Where the wiring leaves the outer end of a drone's rotor arm, something has to hold the bundle so that no pull or shaking reaches the plugs beyond. The arm is a tube of 46 mm bore; the leads form a slightly uneven bundle about 18 mm across on its axis, and an 8 mm liquid hose runs beside them with its centre 18.4 mm off the axis. The leads already have their connectors on when this part is fitted, it sees damp, dust and constant vibration, and we need 120,000 a year.

The part must grip an uneven bundle and stay put in a smooth tube, so I make it soft and let its own squeeze hold it. TPE does this and is injection moulded in one shot, with no curing.

The outside is 46.6 mm at the closed face, 0.6 more than the bore, and narrows toward the other end so that it starts easily. The middle bore is 17 mm. Connectors won't pass through that, so a 1 mm slit runs from the bore out to the hose's notch, and the bung opens round the finished bundle. The notch is 9.6 mm wide and open at the rim, so the hose lies in it without being pinched.

A solid plug would be stiff and slow to cool. I leave a 2 mm floor with a 2 mm wall round the tube side and another round the bundle, 10 mm long. The bore is 1 mm narrower than the bundle, because one of 18 mm would hardly grip it: even with the slit squeezed shut that only comes down to 17.7 mm, about 0.15 mm a side, which the bundle's unevenness uses up. At 17 mm the bundle is squeezed by 0.5 mm a side and spreads the bung against the tube. The grip depends on friction and should be pull-tested wet.

The part in build123d (millimetres):

```python
"""Arm bung. Squeezed into the tube's end, where it grips the arm's bundle and keeps all pull off the plugs. It opens at its slit; z = 0 on its closed face."""

from build123d import *

TUBE_D = 50
TUBE_WALL = 2
Z = Vector(0, 0, 1)
CUT = Mode.SUBTRACT


def turned(*profile, arc=360):
    """An (r, z) outline revolved about z."""
    return Solid.revolve(Face(Wire.make_polygon([(r, 0, z) for r, z in profile])), arc, Axis.Z)


def outline(points, r=0):
    face = Face(Wire.make_polygon([(*p, 0) for p in points]))
    face = face if face.normal_at().Z > 0 else Face(Wire.make_polygon([(*p, 0) for p in points[::-1]]))
    return face.fillet_2d(r, face.vertices()) if r else face


def rect(x0, x1, y0, y1):
    return [(x0, y0), (x1, y0), (x1, y1), (x0, y1)]


def slab(points, z0, z1, draft=0, r=0):
    """An outline with round corners at z0, drawn to z1 and narrowing by its draft."""
    if z1 < z0:
        return slab(points, -z0, -z1, draft, r).mirror(Plane.XY)
    face = Pos(0, 0, z0) * outline(points, r)
    return Solid.extrude_taper(face, Z * (z1 - z0), draft) if draft else Solid.extrude(face, Z * (z1 - z0))


BUNG_L = 10
BUNG_BORE = 17  # 1 less than the bundle, to squeeze it
BUNG_HOSE = (18.4, 9.6)
BUNG_WALL = 2

r, bore, (place, width) = TUBE_D / 2 - TUBE_WALL + 0.3, BUNG_BORE / 2, BUNG_HOSE
with BuildPart() as bung:
    add(turned((bore, 0), (r, 0), (r - 0.1, BUNG_L - 1), (r - 0.7, BUNG_L), (r - BUNG_WALL, BUNG_L), (r - BUNG_WALL - 0.2, BUNG_WALL), (bore + BUNG_WALL + 0.2, BUNG_WALL), (bore + BUNG_WALL, BUNG_L), (bore + 0.1, BUNG_L)))
    add([slab(rect(-width / 2, width / 2, place - width / 2, r + width), 0, BUNG_L, -1, width / 2 - 0.1), slab(rect(-0.5, 0.5, 0, place), 0, BUNG_L, -1)], mode=CUT)

result = bung.part
```
